Two bare 1 mm wires rise from a robot's circuit board and carry a lamp at 3 V. We need a coloured cover that hides them and keeps metal objects from bridging them. The wires lean forward by 35 degrees from upright, side by side, with their middles 3.2 mm apart. Along the lean, 59 mm from the board, they bend forward to the lamp, whose cap is 9.5 mm across. The cover is slipped on from the wires' lower ends before they are soldered in, and afterwards stands on the flat board. The wires hold the lamp, so the cover doesn't carry it. When the robot is turned over, the cover's top may touch the table, and the wires inside take that push too. The robot is used indoors, and 2,000 covers are needed a year.

The wires inside take the loads, so a length of thin plastic tube is strong enough. I saw it from red polypropylene tube of 6.8 mm with a 0.4 mm wall. The two wires measure 4.2 mm over their outsides, and 4.7 mm over the sleeves that they wear near the top, so they pass the 6 mm bore freely.

The foot is mitred at 35 degrees and stands flat on the board while the tube leans with the wires. The top is cut square. Measured on the axis the tube is 58 mm long, 1 mm short of the corner where the wires turn toward the lamp, so it covers nearly all of the straight run. The tube alone leaves both wires bare for about 6 mm past its top, up to the lamp, and a key or a paper clip can bridge them there. Each wire therefore gets a silicone sleeve of 0.8 mm bore and 0.25 mm wall, stretched on before the lamp is soldered to it, from 5 mm inside the tube's top to the wire's joint at the lamp. The sleeves alone leave the soldered joints and the lamp's brass cap bare, and the joint at the lamp's contact is less than 3 mm from the cap, which is the other pole, so a key can bridge them there too. A 12 mm length of heat-shrink tube, 12 mm in bore and shrinking to 4 mm, therefore goes on from the wires' lower ends, over both joints and the end of the cap, and is shrunk before the cover is slipped on. What then stays bare of the cap is one pole only. The sleeves and the heat-shrink tube are cut from bought lengths and take their shape from the wires and the lamp, so the model below is of the tube only.

It needs no fastening. The board stops it below, and above, the bent wires and a lamp cap wider than the bore keep it on.

The model, in CadQuery:

```python
"""Mast: the cover, drawn upright. z runs up the tube's axis from where it meets the board; on the robot the tube leans toward +x, which is forward."""

import math
import cadquery as cq


def sin(degrees):
    return math.sin(math.radians(degrees))


def cos(degrees):
    return math.cos(math.radians(degrees))


# The wires' silicone sleeves and the heat-shrink tube at the lamp are bought lengths, put on before this tube.
MAST_D, MAST_WALL, MAST_L, MAST_LEAN = 6.8, 0.4, 58, 35

mast = (
    cq.Workplane("XY", origin=(0, 0, MAST_L))
    .circle(MAST_D / 2)
    .circle(MAST_D / 2 - MAST_WALL)
    .extrude(-MAST_L - MAST_D)
)

board = cq.Plane(origin=(0, 0, 0), xDir=(0, 1, 0), normal=(-sin(MAST_LEAN), 0, cos(MAST_LEAN)))
mast = mast.cut(cq.Workplane(board).rect(4 * MAST_D, 4 * MAST_D).extrude(-2 * MAST_D))  # the foot stands flat on the board

result = mast
```
